This hub joins a servo motor to the wave generator of a strain wave reducer in a robot's shoulder. Heights are from the motor's mounting face. The shaft is 19 mm across, ends at 35 mm, has a 6 mm parallel key from 10 to 33 mm and is tapped M6 in its end. A shoulder 23 mm across lies at 3.5 mm.

The wave generator has a 30 mm bore and takes four M4 screws on a 39 mm circle, at 45° to the key. Its lower face must lie at 50 mm, since that sets its depth in the gear. The hub passes through a 70 mm bore. It runs at up to 5020 rpm in grease, carries 6.5 N m at peak and takes the wave generator's thrust both ways. We build 500 a year.

Two things matter: a fixed height for the wave generator, and no axial movement under thrust. A set screw would rely on friction for that, so I draw the hub against the shaft's shoulder with a screw and washer in the shaft's end.

The hub is turned from C45 and broached. It measures 46.5 mm from the shoulder to the wave generator's face. The washer bears on a step 32 mm up, 0.5 mm beyond the shaft's end, so it always clamps the hub and never the shaft. The 25 mm recess above that step takes a 24 mm washer, and lets the keyway be broached straight through.

At 6.5 N m the key carries 6500 / 9.5 = 684 N on about 2.5 x 23 mm, or 12 MPa. A 29.98 mm spigot centres the wave generator. The 48 mm flange is 8 mm thick for the M4 threads, which run out beside the 32 mm barrel.

The part in CadQuery (millimetres):

```python
"""J1 wave hub. Its z = 0 is the shaft's shoulder, 3.5 mm above the motor's mounting face."""

import cadquery as cq

SEAT_T = 15
WAVE_Z = 26
WAVE_BORE = 30
WAVE_PCD = 39
FLANGE_T = 9

SHAFT, SHAFT_L = 19, 35
KEYS = {11: (4, 7.3), 14: (5, 9.3), 19: (6, 12.3)}  # DIN 6885: shaft, key width, keyway's floor in the hub
CLOSE_FIT = 0.02
SHOULDER_Z = 3.5
END_GAP = 0.5

HUB_D, HUB_FLANGE_D, HUB_FLANGE_H, HUB_SPIGOT, HUB_RECESS = 32, 48, 8, 5, 25
HUB_L = WAVE_Z + SEAT_T + FLANGE_T - SHOULDER_Z  # from the motor's shoulder: it sets the wave generator's depth in the flexspline
WAVE_TAP = 4

r, spigot, end, step = SHAFT / 2, WAVE_BORE / 2 - CLOSE_FIT / 2, HUB_L + HUB_SPIGOT, SHAFT_L + END_GAP - SHOULDER_Z
hub_profile = [
    (r + 0.5, 0),
    (HUB_D / 2 - 0.5, 0),
    (HUB_D / 2, 0.5),
    (HUB_D / 2, HUB_L - HUB_FLANGE_H),
    (HUB_FLANGE_D / 2, HUB_L - HUB_FLANGE_H),
    (HUB_FLANGE_D / 2, HUB_L),
    (spigot, HUB_L),
    (spigot, end - 0.5),
    (spigot - 0.5, end),
    (HUB_RECESS / 2, end),
    (HUB_RECESS / 2, step),
    (r, step),
    (r, 0.5),
]

width, floor = KEYS[SHAFT]
keyway = cq.Workplane("XY").box(floor, width, end, centered=(False, True, False))

wave_taps = (
    cq.Workplane("XY")
    .workplane(offset=HUB_L)
    .polarArray(WAVE_PCD / 2, 45, 360, 4)
    .circle(WAVE_TAP / 2)
    .extrude(-HUB_FLANGE_H)
)

hub = (
    cq.Workplane("XZ")
    .polyline(hub_profile)
    .close()
    .revolve(360, (0, 0), (0, 1))
    .cut(keyway)
    .cut(wave_taps)
)

result = hub
```
